- Roof of a spraying drone's nose; it sheds rain from the electronics and carries the front radar.
- Datum: floor under the aircraft's middle; nose towards −y, z up.
- It screws down to a metal deck that rises 0.7° forwards from z = 585 at y = −235, with M4 threads at (±106, −257) and (±106, −295).
- The radar, under 1 kg, stands at z = 618 on a base 2.5 mm thick, with screws at (±44, −281) and (±44, −369). Its cable drops at (0, −347).
- The lower nose shell ends 0.3 mm under a plane through y = −440, z = 546, which rises 12° aft.
- The tank's front is at y = −222 and moves by about 1 mm.
- Propeller tips pass at z = 630, within 635 mm of (±702, −658).
- Sun, pesticide, washing; landings at 3 g.
- 20,000 a year.

The roof slopes 12° like the shell's rim below it, so water runs forward and the skirt stays 26 mm deep at the front. Its shoulders fall away under the propeller tips.

ASA keeps its strength and colour in the sun. Injection moulding gives the faceted skin, 2.5 mm thick, with bosses and screw seats in one piece; the mould parts along the sloping rim.

Four sunk wells reach down to the deck, so the M4 screws clamp plastic against metal instead of bending the skin. Four bosses rise through the slope to z = 615.5, just under the radar's base, and make a level seat. At 3 g the radar loads them with less than 30 N together.

A 20 mm hole passes the cable. The rear edge is notched round the tank with about 4 mm of room, more than the tank moves. A raised crease, 4 mm high, runs along each shoulder.

CAD program (build123d, mm):

```python
"""Top cover."""

import math
from build123d import *

ROTOR_X, ROTOR_Y = 702, 658
FRAME_Z = 550  # middle of the side beams
ARM_STEP = 30  # the rear arms lie so far above it, the front arms below
ARM_ANGLE = 36  # in plan, from the cross axis
ARM_LENGTH = 630  # joint face to rotor axis
CORNERS = {"front port": (1, -1), "front starboard": (-1, -1), "rear port": (1, 1), "rear starboard": (-1, 1)}
SIDES = (1, -1)
HINGE_SKEW = 14  # stacks the folded arms
FORK_ANGLE = 37.5  # between the arm's joint face and the fork's foot
FORK_JOINT = (-16, 46)  # middle of the joint face, on the fork
BEAM_H = 70
BEAM_LENGTH = 470
BOX_RIB = 106
WALL = 2.5
HOOD_TIP, HOOD_SLOPE, HOOD_SKIRT, HOOD_LIP = (0, -440, 572), 12, 26, 546
HOOD = [(HOOD_TIP, (0, -math.tan(math.radians(HOOD_SLOPE)), 1)), ((0, -442, 546), (0, -1, 0.2)), ((72, -442, 546), (0.85, -1, 0.3)),
        ((153, -372, 560), (1, -0.5, 0.35)), ((194, -290, 578), (1, 0, 0.12)), ((156, -290, 604), (0.5, -0.21, 1)),
        ((194, -205, 596), (1, 0.8, 0.4)), ((0, -165, 604), (0, 1, 0.5)), ((0, 0, 500), (0, 0, -1))]
HOOD_SCREWS = [(s * BOX_RIB, y) for s in SIDES for y in (-22, -60)]  # on the front crossbeam
HOOD_RIDGE, HOOD_RIDGE_H = [(100, 64), (122, 64), (148, 188), (120, 188)], 4
RADAR_AT = (0, -325, 618)
RADAR_SCREWS = (88, 88)


def sin(angle):
    return math.sin(math.radians(angle))


def cos(angle):
    return math.cos(math.radians(angle))


def tan(angle):
    return math.tan(math.radians(angle))


def grid(across, along):
    return [(i * across / 2, j * along / 2) for i in SIDES for j in SIDES]


def frame(origin, x, z):
    return Plane(origin, x_dir=x, z_dir=z).location


def spot(place, *point):
    return (place * Pos(*point)).position


def way(place, *direction):
    return spot(place, *direction) - place.position


def root_place(sx, sy):
    along = Vector(sx * cos(ARM_ANGLE), sy * sin(ARM_ANGLE), 0)
    fold = Vector(sx * sin(ARM_ANGLE), -sy * cos(ARM_ANGLE), sy * tan(HINGE_SKEW))
    return frame(Vector(sx * ROTOR_X, sy * ROTOR_Y, FRAME_Z + sy * ARM_STEP) - along * ARM_LENGTH, fold, along)


ROOTS = [root_place(*corner) for corner in CORNERS.values()]
ROOT_ON_FORK = Pos(FORK_JOINT[0], 0, FORK_JOINT[1]) * Rot(0, -FORK_ANGLE, 0)
FORKS = [root * ROOT_ON_FORK.inverse() for root in ROOTS]
BOX_DRAFT = math.degrees(math.asin(-way(FORKS[2], 0, 0, 1).Y))  # the forks' seats set the crossbeam's outer draft
FRONT_DECK = Pos(0, -BEAM_LENGTH / 2, FRAME_Z + BEAM_H / 2) * Rot(-BOX_DRAFT, 0, 0)  # upper face of the front crossbeam, the deck on which the cover stands
HOOD_RIM = Plane(Vector(HOOD_TIP) - (0, 0, HOOD_SKIRT), x_dir=(1, 0, 0), z_dir=HOOD[0][1])
RADAR = Pos(RADAR_AT)


def outline(*corners):
    """A polygon; a third number rounds that corner."""
    face = Face(Wire.make_polygon([corner[:2] for corner in corners]))
    for x, y, radius in (corner for corner in corners if len(corner) == 3):
        face = face.fillet_2d(radius, [face.vertices().sort_by_distance((x, y, 0))[0]])
    return face if face.normal_at().Z > 0 else -face


def workplanes(on):
    return [place.location if isinstance(place, Plane) else place for place in (on if isinstance(on, list) else [on])]


def pad(face, start, end, draft=0, on=Plane.XY, mode=Mode.ADD):
    """Extrudes a sketch from one height to another; with draft it narrows on the way."""
    prism = Solid.extrude(face, (0, 0, end - start))
    if draft:
        walls = [wall for wall in prism.faces() if abs(wall.normal_at().Z) < 0.5]
        prism = prism.draft(walls, Plane.XY, math.copysign(1, end - start) * draft)
    add([place * Pos(0, 0, start) * prism for place in workplanes(on)], mode=mode)


def pocket(face, start, end, draft=0, on=Plane.XY):
    pad(face, start, end, draft, on, Mode.SUBTRACT)


def posts(points, d, start, end, draft=0, on=Plane.XY, mode=Mode.ADD):
    """Round bosses, d across at their start."""
    high = abs(end - start)
    boss = Solid.make_cone(d / 2, d / 2 - high * tan(draft), high) if draft else Solid.make_cylinder(d / 2, high)
    add([place * Pos(x, y, start) * Rot(0 if end > start else 180, 0, 0) * boss for place in workplanes(on) for x, y in points], mode=mode)


def holes(points, d, start, end, draft=0, on=Plane.XY):
    posts(points, d, start, end, draft, on, Mode.SUBTRACT)


def faceted(faces, edge, inset=0):
    """A symmetric body of flat faces with rounded edges; inset gives the room inside a wall."""
    core = Solid.make_box(1200, 1200, 1200, Plane((-600, -600, 0)))
    for (x, y, z), (u, v, w) in faces:
        for s in SIDES if u else (1,):
            core = core.split(Plane((s * x, y, z), z_dir=(s * u, v, w)).offset(-edge), Keep.BOTTOM)
    return core.offset_3d([], edge - inset, kind=Kind.ARC)


def screw_wells(points, deck, skin):
    """Sunk seats for M4 screws, from a cover's skin down to the deck it stands on."""
    with BuildPart() as wells:
        posts(points, 14, 0, 50, -2, deck)
        add(skin, mode=Mode.INTERSECT)
    add(wells.part)
    holes(points, 9.6, WALL, 50, -2, deck)
    holes(points, 4.5, 0, WALL, on=deck)


TANK_NOTCH = [(-156, -150), (-156, -173, 10), (-103, -227, 10), (103, -227, 10), (156, -173, 10), (156, -150)]


def hood_ridges(inset=0):
    """A raised crease along each shoulder of the top cover."""
    with BuildPart() as ridges:
        for s in SIDES:
            pad(outline(*((s * x, y) for x, y in HOOD_RIDGE)), -1 - 1.3 * inset, HOOD_RIDGE_H - inset, 50, HOOD_TOP)
    return ridges.part


HOOD_TOP = Plane(HOOD_TIP, x_dir=(1, 0, 0), z_dir=HOOD[0][1])

with BuildPart() as hood:
    add([faceted(HOOD, 6), hood_ridges()])
    posts(grid(*RADAR_SCREWS), 7.5, -WALL, -40, -1, RADAR)
    add([faceted(HOOD, 6, WALL), hood_ridges(WALL)], mode=Mode.SUBTRACT)
    split(bisect_by=HOOD_RIM)
    split(bisect_by=Plane.XY.offset(HOOD_LIP))
    pocket(outline(*TANK_NOTCH), 640, 580, 2)
    screw_wells(HOOD_SCREWS, FRONT_DECK, faceted(HOOD, 6, 1))
    holes(grid(*RADAR_SCREWS), 2.8, -WALL, -45, -0.6, RADAR)
    holes([(0, -22)], 22, 0, -45, 2, RADAR)  # radar cable

result = hood.part
```
